- Ties together the upper ends of the two pivot screws on which a drone's propeller blades fold.
- Datum: rotor axis; x through both pivots.
- Pivot screws: ground 12 mm shoulders at x ±45.
- Below, a nylon washer of 24 mm lies round each screw; above, a wave spring of 24 mm.
- Two 10 mm posts at y ±25 end 1 mm below this piece.
- Each blade pulls outward with 7.5 kN at 2,200 rpm. About half, 3.8 kN, arrives here.
- Any piece must fit any propeller hub.
- Outdoors, spray mist, vibration.
- 2,400 a year.

The pull of the two blades cancels through this plate, so it is a tie in tension. The narrowest section is beside a pivot hole: (36 - 12) x 4 = 96 mm², which gives 40 MPa. The shoulder presses on 12 x 4 mm with 79 MPa. Both are low for 7075-T6, as they should be for a load that comes back at every start.

A flat 4 mm plate is quickest by laser. A laser edge is too rough for a fitted shoulder, so the pivot holes are reamed to H7 and placed within 0.05 mm. That shares the pull evenly and lets any plate go on any hub.

The 36 mm width backs the washers and springs fully. The middle widens to 64 mm and covers the posts. A 30 mm hole there still leaves 136 mm², more than at the pivots, so it only removes weight.

The model, in CadQuery:

```python
"""Propeller plate."""

import cadquery as cq

PIVOT_R = 45
PIVOT_D = 12
PLATE_T = 4
STOP_Y = 25
STOP_D = 10
PIVOTS = [(PIVOT_R, 0), (-PIVOT_R, 0)]

# The plate's outline: a slot round both pivots, widened by a disc in the middle.
plate = (
    cq.Workplane("XY")
    .slot2D(2 * PIVOT_R + 36, 36)
    .extrude(PLATE_T)
    .union(cq.Workplane("XY").circle(STOP_Y + STOP_D / 2 + 2).extrude(PLATE_T))
)
plate = (
    plate.edges("|Z")
    .edges(cq.selectors.BoxSelector((1 - PIVOT_R, -20, -1), (PIVOT_R - 1, 20, PLATE_T + 1)))
    .fillet(12)
)

plate = plate.cut(
    cq.Workplane("XY").pushPoints(PIVOTS).circle(PIVOT_D / 2).extrude(PLATE_T)
)
plate = plate.cut(cq.Workplane("XY").circle(30 / 2).extrude(PLATE_T))

result = plate
```
